This bracket locates a motor's rear bearing and carries its encoder; 1,500 are made a year. Its datum is the motor housing's rear face, with a 54.5 mm bore and four M2.5 threads on a 60 mm circle, the first at 35°. Angles run anticlockwise, seen from the motor. The 8 x 22 x 7 bearing lies from 6.5 mm behind that face to 0.5 mm inside it and takes up to 116 N rearward; motor wires reach back to 3.5 mm inside. The encoder stands 8 mm behind the face: three M3 posts on a 42 mm circle at 30°, 150° and 270°, and a sensor facing 330°, with two M2.5 screws 19.5 mm out and two 2 mm dowels 14.5 mm out, all 10.6 mm to either side. A cover 54.9 mm wide inside closes over it from 4.5 mm behind the face. A band 55.2 mm wide inside fills those 4.5 mm, and the cover's four M3 screws pass through its eyes, 2.9 mm in radius, on a 65 mm circle, the first at 45°. An earth lug 5.7 mm wide must pass through and be screwed down on the rear.

The bearing must run true to the stator, so the spigot and bearing seat are turned in one chucking, from 6061 bar. The spigot is 54.48 mm in diameter and 5 mm long.

A lip of 18 mm bore, 1.5 mm thick, takes the rearward thrust. A circlip in a 23 mm groove holds the bearing from the front. The front face is recessed 2 mm deep to 50 mm diameter, which gives the wires room to bend.

A full flange would cross the cover's screws at the corners. I mill it away to four ears, 4 mm thick and 2.8 mm in radius. Behind them the same 54.48 mm diameter centres the cover.

The rear face carries the tapped and dowel holes. A 6.5 mm hole lets the earth lug through, and an M3 thread beside it takes its screw. The metal stays unpainted for that contact.

The model, in build123d:

```python
"""Rear bracket. z = 0 is its own rear face, 8 mm behind the motor housing's rear face, and z points into the motor."""

import math
from build123d import *

COVER_L = 38.5
BAND_L = 4.5
X_BAND = COVER_L
X_MOTOR = X_BAND + BAND_L
THREADS = {2.5: (0.45, 2.9, 4.5, 2), 3: (0.5, 3.4, 5.5, 2.5), 4: (0.7, 4.5, 7, 3), 5: (0.8, 5.5, 8.5, 4)}
PLAY = 0.02  # pilots and slip fits, off the shaft
LEAD_IN = 0.4
REAR_BEARING = (8, 22, 7)  # 608
X_REAR_BEARING = 36.5
BRACKET_D, BRACKET_SPIGOT, BRACKET_PILOT, EAR_T, EAR_R = 54.5, 5, 4, 4, 2.8
BRACKET_L = BRACKET_PILOT + EAR_T + BRACKET_SPIGOT
X_BRACKET = X_MOTOR - EAR_T - BRACKET_PILOT
BRACKET_LIP_D = 18
BRACKET_RECESS_D, BRACKET_RECESS_H = 50, 2  # room for the motor's wires to bend
BRACKET_PCD, BRACKET_ANGLE = 60, 35
EAR_FILLET = 2.5
CIRCLIP_GROOVE = 23
CIRCLIP_SLOT = 1.1
X_CIRCLIP = X_REAR_BEARING + REAR_BEARING[2]
EARTH_R, EARTH_ANGLE, EARTH_WAY_ANGLE, EARTH_WAY_D = 21, 222, 180, 6.5  # the lug passes through the bracket and is screwed to its rear face
POST_PCD = 42
POSTS = 3
POST_ANGLE = 90
SENSOR_ANGLE = 30
SENSOR_SCREW_AT = (19.5, 10.6)
SENSOR_DOWEL_AT = (14.5, 10.6)
DOWEL_D = 2
UP = (Align.CENTER, Align.CENTER, Align.MIN)


def polar(radius, angle):
    return radius * math.cos(math.radians(angle)), radius * math.sin(math.radians(angle))


def circle_of(pcd, count, start=0):
    return [polar(pcd / 2, start + k * 360 / count) for k in range(count)]


def turned(points, angle):
    c, s = polar(1, angle)
    return [(x * c - y * s, x * s + y * c) for x, y in points]


def on_bracket(points):
    """Places on the encoder board, which faces the other way."""
    return [(x, -y) for x, y in points]


BRACKET_HOLES = circle_of(BRACKET_PCD, 4, BRACKET_ANGLE)
BOARD_HOLES = circle_of(POST_PCD, POSTS, POST_ANGLE)
POST_HOLES = on_bracket(BOARD_HOLES)
SENSOR_SCREWS, SENSOR_DOWELS = ([(x, side * y) for side in (-1, 1)] for x, y in (SENSOR_SCREW_AT, SENSOR_DOWEL_AT))
SENSOR_SCREW_HOLES, DOWEL_HOLES = (on_bracket(turned(points, SENSOR_ANGLE)) for points in (SENSOR_SCREWS, SENSOR_DOWELS))
EARTH_AT, EARTH_WAY = polar(EARTH_R, EARTH_ANGLE), polar(EARTH_R, EARTH_WAY_ANGLE)


def stepped(start, steps, bore=False, edge=LEAD_IN):
    """The (radius, z) outline of a shaft or bore from (diameter, end) steps, with a chamfer on each open corner."""
    points, sign = [], -1 if bore else 1
    for k, (d, end) in enumerate(steps):
        r, z = d / 2, steps[k - 1][1] if k else start
        before, after = (sign * (r - steps[n][0] / 2) if 0 <= n < len(steps) else math.inf for n in (k - 1, k + 1))
        first, last = min(edge, before), min(edge, after)
        points += [(r - sign * first, z), (r, z + first)] if first > 0 else [(r, z)]
        points += [(r, end - last), (r - sign * last, end)] if last > 0 else [(r, end)]
    return [p for k, p in enumerate(points) if not k or math.dist(p, points[k - 1]) > 1e-6]


def section(outside, inside=None):
    """Half of a round piece's section, between an outline and a bore or the axis."""
    back = inside[::-1] if inside else [(0, outside[-1][1]), (0, outside[0][1])]
    with BuildSketch(Plane.XZ) as half:
        with BuildLine():
            Polyline(*outside, *back, close=True)
        make_face()
    return half.sketch


BRACKET_BLANK_D = BRACKET_PCD + 2 * EAR_R + 1
BRACKET_OUTSIDE = stepped(0, [(BRACKET_D - PLAY, BRACKET_PILOT), (BRACKET_BLANK_D, BRACKET_PILOT + EAR_T), (BRACKET_D - PLAY, BRACKET_L)])
BRACKET_BORE = stepped(0, [(BRACKET_LIP_D, X_REAR_BEARING - X_BRACKET), (REAR_BEARING[1], BRACKET_L - BRACKET_RECESS_H), (BRACKET_RECESS_D, BRACKET_L)], bore=True)


def bracket_ears():
    with BuildSketch() as ears:
        Circle(BRACKET_D / 2 + 0.1)
        with PolarLocations(BRACKET_PCD / 2, 4, BRACKET_ANGLE):
            Circle(EAR_R)
            Rectangle(2 * EAR_R, 2 * EAR_R, align=(Align.MAX, Align.CENTER))
        fillet([v for v in ears.vertices() if abs(math.hypot(v.X, v.Y) - BRACKET_D / 2 - 0.1) < 1e-4 and abs(v.Y) > 1], EAR_FILLET)
    return ears.sketch


with BuildPart() as bracket:
    revolve(section(BRACKET_OUTSIDE, BRACKET_BORE), Axis.Z)
    extrude(bracket_ears(), BRACKET_L, mode=Mode.INTERSECT)
    with Locations((0, 0, X_CIRCLIP - X_BRACKET)):
        Cylinder(CIRCLIP_GROOVE / 2, CIRCLIP_SLOT, align=UP, mode=Mode.SUBTRACT)
    with Locations(*BRACKET_HOLES):
        Hole(THREADS[2.5][1] / 2)
    with Locations(*POST_HOLES, EARTH_AT):
        Hole(3 / 2)
    with Locations(EARTH_WAY):
        Hole(EARTH_WAY_D / 2)
    with Locations(*SENSOR_SCREW_HOLES):
        Hole(2.5 / 2)
    with Locations(*DOWEL_HOLES):
        Hole(DOWEL_D / 2)

result = bracket.part
```
